- This gear selects one of four full scales in a timer relay, a quarter turn apart. It moves a numeral plate and turns a switch wiper.
- Heights count forward from the frame floor's front face; angles from the detent, seen from the front.
- Floor: 10.2 mm bore, 0 to -1.8 mm.
- Detent: sprung nose of 0.7 mm radius, tip 3.8 mm from the axis when free, lifted to 5.0 mm at most.
- Pinion: acetal, 15 teeth, module 0.4, 20 degrees, 9.0 mm away, at 0.2 to 1.9 mm.
- Numeral plate: a 1.8 mm eye, open at 1.65 mm and closed at 2.95 mm, circles at 2.3 mm radius and stops at 45 degrees and every 90 degrees on.
- Wiper: 0.1 mm sheet seated at -7.35 mm, with two 1.0 mm holes 2.4 mm apart, 3.4 mm from the axis toward 180 degrees.
- Turned a few times a year, -10 to +55 C; 100,000 gears yearly.

One moulding does four jobs here: gear, detent drum, crank and wiper carrier. Acetal slides well in the floor's bore, and its wear against the acetal pinion is acceptable at a few turns a year.

The 30 teeth (2 x 9.0 / 0.4 - 15) form a 1.4 mm flange, too wide to drop through the bore. Behind it a 10 mm barrel reaches back 7.55 mm to the wiper's seat.

Four grooves, 0.95 mm deep, run the barrel's whole length, so it slides in past the nose and the mould opens straight. Each spans 34 degrees and draws the gear home from about 17 degrees either side. The barrel is cored to a 2 mm wall, about 1 mm at the grooves, to avoid sinks; one side stays solid as the seat.

The 1.6 mm crank pin stands at 2.3 mm radius. It ends 0.4 mm short of the eye's floor, which leaves room for the gate mark on its tip. Two 0.9 mm pegs pass through the wiper and are staked to 1.6 mm heads. The program draws these heads as staked; the pegs are moulded straight, about 1.85 mm long.

CAD program (FreeCAD, mm):

```python
"""Scale gear. The frame floor's front face lies at z = -5.2, z points forward and x toward the detent."""

import math

import FreeCAD as App
import Part
from FreeCAD import Vector

DRAFT = 0.5
END_PLAY = 0.2  # along the axis, between the floor and the gear


def polar(radius, angle):
    return Vector(radius * math.cos(math.radians(angle)), radius * math.sin(math.radians(angle)), 0)


FLOOR_Z = -5.2
MODULE, BACKLASH, PRESSURE_ANGLE = 0.4, 0.06, 20
WHEEL = 30
SCALES = 4
GEAR_BACK_Z = FLOOR_Z + END_PLAY
GEAR_Z = -3.6
DRUM_Z = -2.3
BARREL_R, BARREL_WALL, SEAT_Z = 5, 2, -12.55
GROOVE_R, FLANK_MID_R, GROOVE_ARC, LAND_ARC = 4.05, 4.55, 34, 3
DIMPLE_DEEP = 0.35
ORBIT = 2.3
CRANK_ANGLE = 45
GUIDE_PIN = 1.6
CRANK = polar(ORBIT, CRANK_ANGLE)
WIPER_T = 0.1
WIPER_FRONT = -2.4
PEGS = [(-3.4, -1.2), (-3.4, 1.2)]
PEG_D = 0.9
PEG_HEAD = 1.6
PEG_HEAD_H = 0.55


def gear_outline(teeth):
    """Involute spur gear with a tooth on +x."""
    pitch_r = MODULE * teeth / 2
    base_r = pitch_r * math.cos(math.radians(PRESSURE_ANGLE))
    root_r, tip_r = pitch_r - 1.25 * MODULE, pitch_r + MODULE

    def involute(r):
        return math.tan(math.acos(base_r / r)) - math.acos(base_r / r)

    def half_angle(r):
        return 90 / teeth + math.degrees(involute(pitch_r) - involute(r) - BACKLASH / 4 / pitch_r)

    pitch = 360 / teeth
    foot = half_angle(base_r)
    edges = []
    for i in range(teeth):
        a = i * pitch
        rising = [polar(r, a - half_angle(r)) for r in (base_r, pitch_r, tip_r)]
        falling = [polar(r, a + half_angle(r)) for r in (tip_r, pitch_r, base_r)]
        root = [polar(root_r, a + t) for t in (foot, pitch / 2, pitch - foot)]
        edges += [
            Part.LineSegment(polar(root_r, a - foot), rising[0]).toShape(),
            Part.Arc(*rising).toShape(),
            Part.Arc(rising[2], polar(tip_r, a), falling[0]).toShape(),
            Part.Arc(*falling).toShape(),
            Part.LineSegment(falling[2], root[0]).toShape(),
            Part.Arc(*root).toShape(),
        ]
    return Part.Face(Part.Wire(edges))


def barrel_outline(clicks):
    """Lobes for the detent. Their flanks are as long as the nose's lift allows at a slope that still pulls the rotor home."""
    pitch = 360 / clicks
    half = min(GROOVE_ARC, pitch - LAND_ARC) / 2
    edges = []
    for i in range(clicks):
        a = i * pitch
        bottom = polar(GROOVE_R, a)
        land = [polar(BARREL_R, a + t) for t in (half, pitch / 2, pitch - half)]
        edges += [
            Part.Arc(polar(BARREL_R, a - half), polar(FLANK_MID_R, a - half / 2), bottom).toShape(),
            Part.Arc(bottom, polar(FLANK_MID_R, a + half / 2), land[0]).toShape(),
            Part.Arc(*land).toShape(),
        ]
    return Part.Face(Part.Wire(edges))


count = WHEEL
clicks = SCALES
boss_at = CRANK
boss_d = GUIDE_PIN

teeth, barrel = gear_outline(count), barrel_outline(clicks)
depth = GEAR_BACK_Z - SEAT_Z
inset = depth * math.tan(math.radians(DRAFT))

# the barrel narrows towards the seat
top = barrel.Wires[0].translated(Vector(0, 0, GEAR_BACK_Z))
bottom = barrel.makeOffset2D(-inset, 2).Wires[0].translated(Vector(0, 0, SEAT_Z))
rotor = Part.makeLoft([top, bottom], True, True)

# cored out, but for the wiper's seat
core = Part.makeCone(BARREL_R - BARREL_WALL, BARREL_R - BARREL_WALL - inset, depth, Vector(0, 0, SEAT_Z))
core.rotate(Vector(0, 0, 0), Vector(0, 0, 1), 180)  # keeps the seam out of the cored wall
front = Part.Face(Part.makePolygon([
    Vector(WIPER_FRONT, -BARREL_R, SEAT_Z),
    Vector(BARREL_R, -BARREL_R, SEAT_Z),
    Vector(BARREL_R, -BARREL_R, GEAR_BACK_Z),
    Vector(WIPER_FRONT + inset, -BARREL_R, GEAR_BACK_Z),
    Vector(WIPER_FRONT, -BARREL_R, SEAT_Z),
])).extrude(Vector(0, 2 * BARREL_R, 0))
rotor = rotor.cut(core.common(front))

gear = teeth.translated(Vector(0, 0, GEAR_BACK_Z)).extrude(Vector(0, 0, GEAR_Z - GEAR_BACK_Z))
boss = Part.makeCylinder(boss_d / 2, DRUM_Z - GEAR_Z - DIMPLE_DEEP, boss_at + Vector(0, 0, GEAR_Z))
parts = [gear, boss]
for x, y in PEGS:
    parts.append(Part.makeCylinder(PEG_D / 2, WIPER_T, Vector(x, y, SEAT_Z - WIPER_T)))
    parts.append(Part.makeCylinder(PEG_HEAD / 2, PEG_HEAD_H, Vector(x, y, SEAT_Z - WIPER_T - PEG_HEAD_H)))

result = rotor.multiFuse(parts).removeSplitter()
Part.show(result)
```
